A collar is needed to join the fibre socket of a handheld laser welding head to the collimator tube, on one axis, at the lower end of the grip. Measured outward from the grip's end face, the tube offers an M22 × 1 thread from 1.5 to 5.5 mm and a 19.97 mm pilot to 10.5 mm; the socket has M26 × 1 from 18.5 to 24 mm, a 26.97 mm pilot from 25.5 mm, and a 32.5 mm shoulder that must stand at 27.5 mm. The grip is 33 mm wide and reaches 15.5 mm behind the axis; in front, its hose foot runs on past the end face, 14.8 mm from the axis, and slopes away after 4.7 mm, while on one side two cables leave a channel 2.5 mm deep, 1.5 to 13.5 mm before the axis, and bend away. The joint sees a 48 N pull, the whole head may weigh 1 kg, and 1,500 are made yearly.

Alignment decides the inside, and the grip decides the outside. The bores step up towards the socket: 20 mm for the tube's pilot, then M26 × 1, then 27 mm for the socket's pilot. Both pilot bores can therefore be turned from one end in one chucking. Each has 0.03 mm of play, and the threads only pull the parts together.

The length of 27.5 mm puts the socket's shoulder where the optics need it.

Outside, the collar is 35 mm round at the socket. Over the first 9.5 mm it is milled to the grip's 33 mm width, and its front flat lies 14.5 mm from the axis, 0.3 mm clear of the hose foot. From there it widens at 45° to the full round. A pocket 2.5 mm deep and 5 mm long continues the cable channel at its full width, from 1.5 to 13.5 mm before the axis. If it started at 2.5 mm, the rear cable would bend over a 1 mm step.

I choose anodised aluminium 6061-T6. The piece has about 14 cm³, which is 38 g, against 110 g in steel.

The model, in FreeCAD:

```python
"""Collar."""

import FreeCAD as App
import Part
from FreeCAD import Vector

WIDTH = 33
SIDE = WIDTH / 2
GRIP_BACK = 15.5
FOOT_BACK = -14.8
DUCT_SINK = 2.5
DUCT_FLOOR = DUCT_SINK - SIDE
COLLAR_D, COLLAR_L, COLLAR_FLAT_L = 35, 27.5, 9.5


def box(a0, a1, b0, b1, start, end, radius=0):
    solid = Part.makeBox(end - start, a1 - a0, b1 - b0, Vector(start, a0, b0))
    if radius:
        solid = solid.makeFillet(radius, [e for e in solid.Edges if e.BoundBox.XLength > 1])
    return solid


def rectangle(a0, a1, b0, b1, x):
    return Part.makePolygon([Vector(x, a0, b0), Vector(x, a1, b0), Vector(x, a1, b1), Vector(x, a0, b1), Vector(x, a0, b0)])


def spin(points):
    """Revolves (x, diameter) points about the x axis."""
    corners = [Vector(x, d / 2, 0) for x, d in points]
    profile = Part.Face(Part.makePolygon(corners + corners[:1]))
    return profile.revolve(Vector(0, 0, 0), Vector(1, 0, 0), 360)


RUN_OUT_FRONT, RUN_OUT_BACK = -13.5, -1.5
TUBE_PILOT_D = 20
SOCKET_PILOT_D = 27
PILOT_X = 16
# (x, diameter), from the grip's end face to the socket
COLLAR_OUTSIDE = [(0, COLLAR_D), (COLLAR_L - 0.4, COLLAR_D), (COLLAR_L, COLLAR_D - 0.8)]
COLLAR_INSIDE = [
    (0, 22), (5.8, 22), (5.8, 21), (7.4, 21), (7.4, TUBE_PILOT_D), (PILOT_X, TUBE_PILOT_D), (PILOT_X, 25), (17.8, 25), (17.8, 26),
    (COLLAR_L - 2.3, 26), (COLLAR_L - 2.3, SOCKET_PILOT_D), (COLLAR_L, SOCKET_PILOT_D)]

flats = box(-SIDE, SIDE, FOOT_BACK + 0.3, GRIP_BACK, 0, COLLAR_FLAT_L)
relief = box(-SIDE - 5, DUCT_FLOOR, RUN_OUT_FRONT, RUN_OUT_BACK, 0, 5, 2.1)  # the cables bend out of the duct here

# The flats run out at 45 degrees
flare = COLLAR_L - COLLAR_FLAT_L
run_out = Part.makeLoft([
    rectangle(-SIDE, SIDE, FOOT_BACK + 0.3, GRIP_BACK, COLLAR_FLAT_L),
    rectangle(-SIDE - flare, SIDE + flare, FOOT_BACK + 0.3 - flare, GRIP_BACK + flare, COLLAR_L)], True, True)

collar = flats.fuse(run_out).common(spin(COLLAR_OUTSIDE + COLLAR_INSIDE[::-1]))
collar = collar.cut(relief).removeSplitter()

result = collar
Part.show(result)
```
